Design the pinion that takes drive from a small servo motor to a robot's wrist shaft. The motor's 17 mm shaft ends in a 10 mm bore, 21 mm deep. Measured from that shaft end, the mating wheel's teeth lie 19 to 27 mm away; it has 120 teeth of module 1 and its axis is 80 mm from the motor's. The motor is mounted through a 50 mm hole and should be removable with the pinion still on it. Torque reaches 2 Nm and speed 4,500 rpm, in oil. Yearly need: 1,500.

An 80 mm centre distance with a 120-tooth wheel leaves 40 teeth, a 3:1 step. The tip diameter is 42 mm, so the pinion passes through the 50 mm hole with the motor.

It is one piece of 16MnCr5, turned, hobbed, case-hardened and ground on its shank. The teeth are 10 mm wide and overlap the wheel's by 1 mm at each end, which absorbs axial tolerances. An 18 mm neck of 16 mm diameter carries them out to the wheel, and its shoulder stops against the motor shaft.

The shank is 10.02 mm by 20 long and is pressed in. The interference gives about 140 MPa, so it holds 0.12 × 140 × π × 10² × 20 / 2 = 53 Nm against the 2 Nm needed. No key is cut.

CAD program (CadQuery, mm):

```python
"""Pinion 6. z = 0 is its toothed end; the motor's shaft ends at z = 28, and the shank runs on into its bore, to z = 48."""

import cadquery as cq
from math import acos, cos, degrees, pi, radians, sin, tan


def polar(r, angle):
    return (r * cos(radians(angle)), r * sin(radians(angle)))


EDGE = 0.5
SHRUNK = 0.02
SHANK = (10 + SHRUNK, 20)
MODULE, TEETH, THINNED = 1, 40, 0.08
OUTSIDE = [(42, 10), (16, 18), SHANK]


def tooth_half(module, teeth, r, backlash):
    """Half the angle that an involute tooth of 20 degrees takes at radius r."""
    involute = lambda a: tan(a) - a
    base = module * teeth / 2 * cos(radians(20))
    return degrees((pi / 2 - backlash / module) / teeth + involute(radians(20)) - involute(acos(min(1, base / r))))


def toothed(module, teeth, thinned):
    """The outline of a gear's teeth."""
    radii = [module * (teeth / 2 + k) for k in (-1.25, -0.55, 0.25, 1.05)]
    halves = [tooth_half(module, teeth, r, thinned) for r in radii]
    outline = cq.Workplane("XY")
    for k in range(teeth):
        middle = 360 * k / teeth
        a, b, c, d = [polar(r, middle - half) for r, half in zip(radii, halves)]
        outline = outline.lineTo(*a) if k else outline.moveTo(*a)
        outline = outline.lineTo(*b).threePointArc(c, d)
        a, b, c, d = [polar(r, middle + half) for r, half in zip(radii, halves)]
        outline = outline.lineTo(*d).threePointArc(c, b).lineTo(*a)
    return outline.close()


(d, run), *steps = OUTSIDE
blank = cq.Workplane("XY").circle(d / 2).extrude(run).edges("%CIRCLE").chamfer(EDGE)
wheel = toothed(MODULE, TEETH, THINNED).extrude(run).intersect(blank)

for d, run in steps:
    wheel = (
        wheel.faces(">Z").workplane(origin=(0, 0, 0))
        .circle(d / 2).extrude(run)
        .faces(">Z").edges().chamfer(EDGE)
    )

result = wheel
```
